At a robot's shoulder, a fixed collar and a turning housing meet at a narrow gap, with a lip seal behind it. One part must cover the collar's screws and keep splashes out of the gap. Distances are from the collar's end face, positive toward the housing.

- Collar: 177 mm diameter, with a groove from −15 to −4 mm whose floor is 174 mm across. The groove is 0.3 mm narrower at each side of its floor.
- 24 screw heads lie 0.2 mm under that floor.
- Housing: 177 mm diameter at its mouth, at +1 mm, and slightly wider beyond, turning at up to 120°/s. Nothing may rub on it.
- Two joints of each arm take this ring. The axis of one is upright, with the housing above the collar; that of the other is level.
- Splashing water, grease and cleaning agents; people touch it.
- It comes off by hand for service, and goes on again without tools.
- 2,000 a year.

An endless ring that is stretched into the groove needs no fastener and leaves no joint for water. That calls for rubber, and nitrile stands the grease. Compression moulding suits so simple a section at 2,000 a year.

The foot fills the groove, with 0.05 mm of play at each side of the floor. Its flanks slope by 0.3 mm over 2.4 mm of height, the groove's over 1.5 mm, so the play grows to about 0.16 mm at the rim. Its bore is moulded at 171.4 mm for the 174 mm floor, and the 1.5 % stretch holds it in place over the screws.

From the foot a shield 1 mm thick runs forward to +2.5 mm. It bridges the 1 mm gap and laps the housing by 1.5 mm. Its inside is moulded at 176.2 mm, 0.4 mm less than the housing's mouth on the radius, as the stretch widens it by up to 1.3 mm. In place it stands up to 0.9 mm off, clear of the housing. With 1.5 mm of lap it keeps off the gap, without drag, what comes within 59° of square, but not splashes that slant in more steeply from the housing's side. Moulded at 178.2 mm, clear of the mouth even before the stretch, it would stand up to 1.9 mm off and cover the gap only up to 38°. The sealing is left to the lip seal. The rear outer edge is bevelled.

On the upright joint the shield is a gutter: it opens upward and catches what runs down the housing. Without an outlet, water would rise the 4 mm to the gap and stand at the lip seal. Six drain slots, 8 mm long round the ring and 3 mm high, evenly spaced and centred at −3 mm, let the water out below the gap. Round holes of that height would be too small, as water clings in them. The slots reach 0.45 mm below the gutter's floor, so that no sill holds water back. Their upper edge lies 1.5 mm below the collar's end face, so from the collar's side too the gap is covered up to 59°; centred at −2.3 mm, they would let splashes in from 42°. Pegs on the mould's core form them, and the soft shield strips off over these.

The model, in FreeCAD:

```python
"""Large joint ring."""

import FreeCAD as App
import Part
from FreeCAD import Vector

GAP = 1  # running gap between two links
LARGE_SOCKET = {"r": 88.5, "land": 4, "groove": 11, "sunk": 1.5}
GROOVE_DRAFT = 0.3
RING_STRETCH, SHIELD_PLAY, SHIELD_T = 0.015, 0.9, 1  # a blue ring is moulded small by this share; at a joint it stands, once stretched, so far off the turning housing
DRAINS, DRAIN_L, DRAIN_H, DRAIN_Z = 6, 8, 3, -3  # slots that let water out of the shield, below the gap


def section(profile):
    points = [Vector(r, 0, z) for r, z in profile]
    return Part.Face(Part.makePolygon(points + points[:1]))


def turned(profile):
    return section(profile).revolve(Vector(0, 0, 0), Vector(0, 0, 1), 360)


def stretch_of(k):
    """On the radius, from the mould to the groove."""
    return RING_STRETCH * (k["r"] - k["sunk"])


def ring_profile(k):
    """A blue ring covers the screws in its groove; at a joint it runs on over the gap, without touching, and keeps splashes off the lip seal."""
    back, front = 0.05 - k["land"] - k["groove"], -k["land"] - 0.05
    floor = k["r"] - k["sunk"] - stretch_of(k)
    shield = k["r"] + SHIELD_PLAY - stretch_of(k)
    crest = [
        (shield, back),
        (shield + SHIELD_T, back + 1),
        (shield + SHIELD_T, GAP + 1.5),
        (shield, GAP + 1.5),
        (shield, front),
    ]
    return [(floor, back + GROOVE_DRAFT), *crest, (floor, front - GROOVE_DRAFT)]


def drain_slot(k):
    """The cutter for one slot: through the shield, and into the foot's corner as far as the collar's surface."""
    x = k["r"] - stretch_of(k)
    r = DRAIN_H / 2
    y = DRAIN_L / 2 - r
    low, high = DRAIN_Z - r, DRAIN_Z + r
    outline = Part.Wire([
        Part.LineSegment(Vector(x, -y, low), Vector(x, y, low)).toShape(),
        Part.Arc(Vector(x, y, low), Vector(x, y + r, DRAIN_Z), Vector(x, y, high)).toShape(),
        Part.LineSegment(Vector(x, y, high), Vector(x, -y, high)).toShape(),
        Part.Arc(Vector(x, -y, high), Vector(x, -y - r, DRAIN_Z), Vector(x, -y, low)).toShape(),
    ])
    return Part.Face(outline).extrude(Vector(5, 0, 0))


slot = drain_slot(LARGE_SOCKET)
ring = turned(ring_profile(LARGE_SOCKET))
for i in range(DRAINS):
    ring = ring.cut(slot.rotated(Vector(0, 0, 0), Vector(0, 0, 1), 360 * i / DRAINS))

result = ring
Part.show(result)
```
